Needed: a tiny spring that shuts the dust flap behind a car lock's key opening.

- It sits on the flap's hinge pin, 1 mm across, in a gap 4.6 mm wide between two knuckles. The gap runs on into the flap, to 1.3 mm from the pin's axis.
- The flap, shut, lies square to the lock's axis; its inner face is 0.55 mm from the pin's axis, and it is 5.3 mm long.
- The fixed wall for the other end runs along the lock's axis, 1.1 mm from the pin's axis, and is over 5 mm long.
- The flap opens up to 107°.
- Torque: at least 0.2 N mm shut, at most 1 N mm fully open, so that the key hardly feels it.
- No more than 1.7 mm across, to stay within the knuckles.
- Water, salt, -40 to 80 °C.
- 200,000 a year.

A torsion coil on the pin needs no seat of its own: one leg rests on the wall, the other on the flap. Stainless 301 spring wire resists the salt, and a CNC coiler winds it with straight legs.

The torque is tiny but the swing is large, so the spring must be soft. Wire of 0.2 mm on a 0.68 mm mean radius, with just over 17 turns, gives 190,000 × 0.2⁴ / (64 × 1.36 × 17.3) = 0.2 N mm/rad. With 80° of preload that is 0.28 N mm shut, and 0.66 with the flap fully open. The model shows the spring fitted, with the flap shut and the legs 85° apart. It must be coiled with them 165° apart: coiled as drawn, it would have no preload and would not hold the flap shut.

The coil is about 4.2 mm long in its 4.6 mm gap and 1.56 mm across. Its bore of 1.16 mm leaves room to shrink on the pin as the flap opens.

Each leg is 3 mm long and leans a few degrees, 6 and 11, so that it reaches its face from the coil's rim.

The model, in FreeCAD:

```python
"""Shutter spring, drawn as fitted with the flap shut, not as coiled.

The pin's axis is y; x runs along the lock's axis, toward the key's opening.
"""

import math

import FreeCAD as App
import Part
from FreeCAD import Vector

FLAP_WIRE = 0.2
FLAP_COIL_R = 0.68
FLAP_PITCH = 0.23
FLAP_COILS = 17
FLAP_LEG, FLAP_LEG_LEAN = 3, (6, 11)  # one leg on the pocket's wall, one on the flap
FLAP_WRAP = 360 * FLAP_COILS + 90 - FLAP_LEG_LEAN[0] + FLAP_LEG_LEAN[1]


def shutter_spring_path():
    length = FLAP_PITCH * FLAP_WRAP / 360
    lean = math.radians(FLAP_LEG_LEAN[0])
    x_dir = Vector(math.sin(lean), 0, math.cos(lean))
    y_dir = Vector(math.cos(lean), 0, -math.sin(lean))
    turn = App.Rotation(x_dir, y_dir, Vector(0, 1, 0), "ZXY")
    helix = Part.makeHelix(FLAP_PITCH, length, FLAP_COIL_R)
    helix.Placement = App.Placement(Vector(0, -length / 2, 0), turn)
    coil = helix.Edges
    ends = [(coil[0], coil[0].FirstParameter), (coil[-1], coil[-1].LastParameter)]
    tangents = [edge.tangentAt(t) for edge, t in ends]
    first, last = [Vector(t.x, 0, t.z).normalize() * FLAP_LEG for t in tangents]
    begin, end = [edge.valueAt(t) for edge, t in ends]
    return [Part.makeLine(begin - first, begin), *coil, Part.makeLine(end, end + last)]


path = shutter_spring_path()
diameter = FLAP_WIRE

leg = path[0]
circle = Part.Circle(leg.valueAt(leg.FirstParameter), leg.tangentAt(leg.FirstParameter), diameter / 2)
profile = Part.Wire([circle.toShape()])

result = Part.Wire(path).makePipeShell([profile], True, False, 0)
Part.show(result)
```
